The robot's shoulder is a cast tube, 224 mm across, that turns a right angle. The outside of the turn is cut away at 45° for access, and this part closes it, carrying on the tube's outline with an outside bend of 62 mm radius, somewhat squared.

Datum is the plane of its rim, 13 mm outside the crossing of the tube's axes; x runs toward the lower leg. A 1.5 mm foam gasket lies below and must end up 1 mm thick. The casting has M4 threads, 10 mm deep, at (-105, ±79), (0, ±102) and (98, ±68).

It also carries the status light. A lens sits flush in the outside, centred on x = 10; 30 mm above the rim plane its outline measures 134.8 x 22.8 mm, widening outward by 2° a side. It is glued in. The lamp board's outer face lies at 92 mm, on two 2.9 mm tapping screws at (0, ±22).

People knock against it, and fitters take it off often. Dust must stay out. 400 a year.

PC-ABS takes knocks and needs no paint. At 400 a year a simple mould pays, so everything lies along one pull, square to the rim: screw wells, lens slot and lamp posts.

The wall is 2.8 mm. Each M4 screw sits in a 9 mm well with 1° of draft, on a floor 3 mm thick, so an M4 x 12 still gets 8 mm of thread. Under each floor an 8 mm collar stands 1 mm below the rim and meets the casting. They keep the screws from crushing the gasket past 1 mm or bending the rim, but they are plastic, and the fitter must not tighten hard. The usual 3 N m for an M4 would put about 3.75 kN on the 22.6 mm² under its head: 166 MPa, where PC-ABS yields near 55. A torque driver set to 0.5 N m gives about 0.6 kN and 28 MPa.

The lens slot, 135 x 23 mm at the 30 mm level, widens outward by 2° a side, which frees the mould. It leaves 0.1 mm a side for glue. The lens would sink 2.9 mm before it wedged, so it is held flush while the glue sets. Two slim posts grow from the inside of the dome down to the 92 mm level, with cored holes for the tapping screws. A 5 x 1.8 mm flat at the widest point of the rim takes the gate.

CAD program (build123d, mm):

```python
"""Shoulder cover."""

from dataclasses import dataclass
from functools import cache
from math import cos, hypot, pi, radians, sin, tan, tanh
from build123d import *

UPPER_ARM_LENGTH = 950
FOREARM_LENGTH = 750
WRIST_OFFSET = 185
UPPER_ARM_OFFSET = 375  # middle of the upper arm beside J1: the folded wrist passes it with room for a finger
LEDGE = {"J1": 235, "J2": 200, "J3": 200, "J4": 150, "J5": 88, "J6": 124}
SEAM = {"J1": 249, "J2": 200, "J3": 200, "J4": 130, "J5": 92, "J6": 124}
CLEARANCE = {3: 3.4, 4: 4.5, 5: 5.5, 6: 6.6, 8: 9, 10: 11, 12: 13.5, 14: 15.5}


@dataclass(frozen=True)
class Turn:
    """A round link turning a right angle at the origin, from its leg along +x into its leg along +y."""
    radius: float
    back: float  # radius of the outside of the turn
    throat: float  # radius of its inside
    x_leg: tuple  # (distance, radius) rows
    y_leg: tuple
    cover_angle: float  # of the cover's seat to the y leg
    cover_offset: float
    cover_screws: tuple  # (along, across) on the seat, and their mirror images
    crown: float = 0  # how much squarer than an ellipse the back of the turn is


SHOULDER = Turn(112, 62, 24, ((300, 112),), ((300, 112),), 45, 12, ((-105, 79), (0, 102), (98, 68)), crown=1.6)
CROWN_STATIONS = (-35, 45, 180)  # where the crown begins, is fullest and ends
ARM_ROOT = Turn(110, 70, 28, ((95, 103), (220, 91), (350, 80), (475, 74), (590, 72)), ((70, 112), (200, 112)), 60, 20, ((-74, 70), (115, 58)))
ARM_HEAD = Turn(88, 58, 30, ((95, 86), (220, 79), (360, 72), (475, 74), (600, 80)), ((220, 88),), 60, 16, ((-44, 64), (97, 47)))
ELBOW = Turn(90, 88, 18, ((60, 88), (130, 80), (200, 74)), ((100, 89), (175, 88), (240, 88)), 45, 10, ((-75, 54), (73, 54)))
ARM_TIP = Turn(66, 64, 16, ((80, 64), (200, 62), (320, 62), (440, 66), (510, 70), (576, 76), (640, 82)), ((50, 65), (92, 62), (150, 61)), 45, 4, ((-54, 39), (54, 38)))
WRIST = Turn(62, 60, 14, ((50, 60), (100, 56), (170, 56)), ((150, 62),), 45, 4, ((-52, 35), (50, 35)))
DRAFT = 2
COVER_WALL = 2.8
COVER_GATE = (5, 1.8)  # a flat on the rim, where the gate is cut off
COVER_SCREW = 4
COVER_FLOOR = 3
COVER_WELL = 9
GASKET_FITTED = 1
COVER_STOP = 8
LENS_LENGTH, LENS_WIDTH, LENS_SHIFT = 140, 28, 10
LIGHT_LEVEL = 92
LIGHT_SCREWS = ((0, -22), (0, 22))
FOREARM_ROOT = 174  # from J3
ON_FLOOR = (Align.CENTER, Align.CENTER, Align.MIN)
HANGING = (Align.CENTER, Align.CENTER, Align.MAX)


def polar(radius, angle):
    return radius * cos(radians(angle)), radius * sin(radians(angle))


def top(z):
    return Plane.XY.offset(z)


def chamfered(outline):
    """(radius, z) points of a turned outline of (diameter, z) corners; a third number chamfers that corner."""
    points = []
    for k, (d, z, *edge) in enumerate(outline):
        for other in (outline[k - 1], outline[(k + 1) % len(outline)]) if edge else ():
            share = edge[0] / hypot((other[0] - d) / 2, other[1] - z)
            points.append(((d + (other[0] - d) * share) / 2, z + (other[1] - z) * share))
        if not edge:
            points.append((d / 2, z))
    return points


def half_section(outline):
    return Face(Wire.make_polygon([(r, 0, z) for r, z in chamfered(outline)]))


def solid_of(outline, seam=0):
    return Solid.revolve(half_section(outline), 360, Axis.Z).rotate(Axis.Z, seam)


def leg_radius(turn, rows, distance):
    """A smooth curve through a leg's rows that never overshoots them."""
    rows = [(0, turn.radius), *rows]
    distance = min(max(distance, 0), rows[-1][0])
    rates = [(b[1] - a[1]) / (b[0] - a[0]) for a, b in zip(rows, rows[1:])]
    slopes = [0, *(2 * p * q / (p + q) if p * q > 0 else 0 for p, q in zip(rates, rates[1:])), rates[-1]]
    k = max(i for i in range(len(rates)) if rows[i][0] <= distance)
    span = rows[k + 1][0] - rows[k][0]
    t = (distance - rows[k][0]) / span
    return (1 - t) ** 2 * ((1 + 2 * t) * rows[k][1] + t * span * slopes[k]) + t * t * ((3 - 2 * t) * rows[k + 1][1] + (t - 1) * span * slopes[k + 1])


def turn_section(turn, station, wall):
    """Back point, throat point, half height and fullness of the section at a station: negative on the x leg, positive on the y leg."""
    ease = 1.3 * (turn.radius + (1 - pi / 4) * turn.throat)
    ends = []
    for side, bend in ((-1, turn.back), (1, turn.throat)):
        centre = side * turn.radius + bend
        run = station - (centre - bend * pi / 4) * tanh(station / ease)
        angle = min(max(run / bend + pi / 4, 0), pi / 2)
        straight = abs(run - (angle - pi / 4) * bend)
        x = centre - bend * sin(angle) + straight * (run < 0)
        y = centre - bend * cos(angle) + straight * (run > 0)
        swell_x = leg_radius(turn, turn.y_leg, y) - turn.radius - wall
        swell_y = leg_radius(turn, turn.x_leg, x) - turn.radius - wall
        ends.append(Vector(x + side * swell_x * sin(angle), y + side * swell_y * cos(angle)))
    middle = (ends[0] + ends[1]) / 2
    first, fullest, last = CROWN_STATIONS
    share = max(min((station - first) / (fullest - first), (last - station) / (last - fullest)), 0)
    return *ends, leg_radius(turn, turn.x_leg if station < 0 else turn.y_leg, abs(middle.X - middle.Y)) - wall, 2 + turn.crown * sin(share * pi / 2) ** 2


def oval(back, throat, height, fullness):
    """A section in four quarters of six steps each: an ellipse, squarer at its back if the fullness is over 2."""
    middle, step = (back + throat) / 2, pi / 12

    def spoke(k):
        c, s = cos(k * step), sin(k * step)
        power = fullness if c > 0 else 2
        return ((back - middle) * c + Vector(0, 0, height * s)) / (abs(c) ** power + abs(s) ** power) ** (1 / power)

    return Wire([Edge.make_spline([middle + spoke(first + k) for k in range(7)], [spoke(first + 6) * step, spoke(first + 12) * step], parameters=list(range(7)), scale=False)
                 for first in range(0, 24, 6)])


def stations(start, end, step):
    count = round(abs(end - start) / step)
    return [start + (end - start) * k / count for k in range(count + 1)]


@cache
def skin(link, wall=0):
    """A link's outer body, or the room inside a wall. It runs on past both mouths, which are cut square on the casting."""
    past = 22 + wall
    if link == "upper arm":
        flipped = lambda p: Vector(UPPER_ARM_LENGTH - p.X, p.Y)
        root = [turn_section(ARM_ROOT, s, wall) for s in stations(UPPER_ARM_OFFSET - SEAM["J2"] + past, -UPPER_ARM_LENGTH / 2, 19)]
        head = [turn_section(ARM_HEAD, s, wall) for s in stations(-UPPER_ARM_LENGTH / 2, UPPER_ARM_OFFSET - SEAM["J3"] + past, 19)]
        sections = root + [(flipped(back), flipped(throat), *rest) for back, throat, *rest in head[1:]]
    else:
        turn, x_end, y_end = {"shoulder": (SHOULDER, SEAM["J1"], SEAM["J2"]), "elbow": (ELBOW, LEDGE["J4"], SEAM["J3"]),
                              "forearm": (ARM_TIP, FOREARM_LENGTH - FOREARM_ROOT, SEAM["J5"]), "wrist": (WRIST, SEAM["J6"], WRIST_OFFSET - SEAM["J5"])}[link]
        sections = [turn_section(turn, s, wall) for s in stations(-x_end - past, y_end + past, 16)]
    return Solid.make_loft([oval(*section) for section in sections])


COVERS = {"Shoulder": ("shoulder", SHOULDER), "Arm root": ("upper arm", ARM_ROOT), "Arm head": ("upper arm", ARM_HEAD),
          "Elbow": ("elbow", ELBOW), "Forearm": ("forearm", ARM_TIP), "Wrist": ("wrist", WRIST)}


def cover_seat(cover, lift=0):
    """The slanted face of the casting that a cover closes; x runs toward the x leg, z out of the casting."""
    turn = COVERS[cover][1]
    hand, start = (-1, UPPER_ARM_LENGTH) if turn is ARM_HEAD else (1, 0)
    c, s = polar(1, turn.cover_angle)
    return Plane((start, 0, 0), (hand * s, -c, 0), (-hand * c, -s, 0)).offset(turn.cover_offset + lift)


def cover_screws(cover):
    return tuple((along, side * across) for along, across in COVERS[cover][1].cover_screws for side in (-1, 1))


def boss_outlines(spots, width):
    """Screw bosses, each running out into the wall."""
    with BuildSketch(mode=Mode.PRIVATE) as bosses:
        for spot in spots:
            outward = Vector(spot[0], spot[1] * 1.8).normalized()
            SlotCenterPoint(Vector(spot) + outward * 12, spot, width)
    return bosses.sketch


def beyond_seat(cover, lift=0):
    return Solid.make_box(520, 300, 200, Plane(cover_seat(cover, lift).location * Pos(-260, -150)))


def on_cover(cover, shape):
    """A shape of the link, in the coordinates of its cover: the rim on z = 0, the dome above."""
    return shape.transform_shape(cover_seat(cover, GASKET_FITTED).forward_transform)


def cover_room(cover):
    """The inside of a cover, less its bosses."""
    room = on_cover(cover, skin(COVERS[cover][0], COVER_WALL) & beyond_seat(cover, -1))
    with BuildPart() as inside:
        add(room)
        extrude(top(-4) * boss_outlines(cover_screws(cover), COVER_WELL + 4), 110, (0, 0, 1), taper=-1, mode=Mode.SUBTRACT)
        if cover == "Shoulder":
            with Locations(*[(x, y, LIGHT_LEVEL) for x, y in LIGHT_SCREWS]):
                Cone(2.8, 3.5, 45, align=ON_FLOOR, mode=Mode.SUBTRACT)
                Cone(1.25, 1.1, 9, align=ON_FLOOR)
    return inside.part.solids().sort_by(SortBy.VOLUME)[-1]


def cover_rim(cover):
    seat = cover_seat(cover, GASKET_FITTED)
    return seat.to_local_coords((skin(COVERS[cover][0]) & Face.make_rect(520, 300, seat)).faces()[0])


def cover_gate(cover):
    """The point of a cover's rim at which it is widest."""
    return max(cover_rim(cover).outer_wire().positions([k / 720 for k in range(720)]), key=lambda p: p.Y) + (0, 0.1, 0)


def cover_dome(cover):
    """The outside of a cover, with the wells and collars for its screws."""
    dome, gate = on_cover(cover, skin(COVERS[cover][0]) & beyond_seat(cover, GASKET_FITTED)), cover_gate(cover)
    with BuildPart() as outside:
        add(dome)
        with Locations(gate):
            Box(COVER_GATE[0], COVER_WALL / 2, COVER_GATE[1], align=(Align.CENTER, Align.MAX, Align.MIN))
        with Locations(*cover_screws(cover)):
            hole = CLEARANCE[COVER_SCREW]
            Cone(COVER_STOP / 2 - 0.1, COVER_STOP / 2, GASKET_FITTED, align=HANGING)
            add(solid_of([(0, -GASKET_FITTED), (hole, -GASKET_FITTED), (hole, COVER_FLOOR), (COVER_WELL, COVER_FLOOR), (COVER_WELL + 200 * tan(radians(1)), 100), (0, 100)]), mode=Mode.SUBTRACT)
    return outside.part


def lens_window(play=0):
    """The slot for the status lens, wider toward the outside."""
    with BuildPart() as window:
        with BuildSketch(top(30)):
            with Locations((LENS_SHIFT, 0)):
                SlotOverall(LENS_LENGTH - 5 - play, LENS_WIDTH - 5 - play)
        extrude(amount=110, taper=-DRAFT)
    return window.part


@cache
def make_cover(cover):
    dome, room, window = cover_dome(cover), cover_room(cover), lens_window()
    with BuildPart() as shell:
        add(dome)
        add(room, mode=Mode.SUBTRACT)
        if cover == "Shoulder":
            add(window, mode=Mode.SUBTRACT)
    return shell.part


result = make_cover('Shoulder')
```
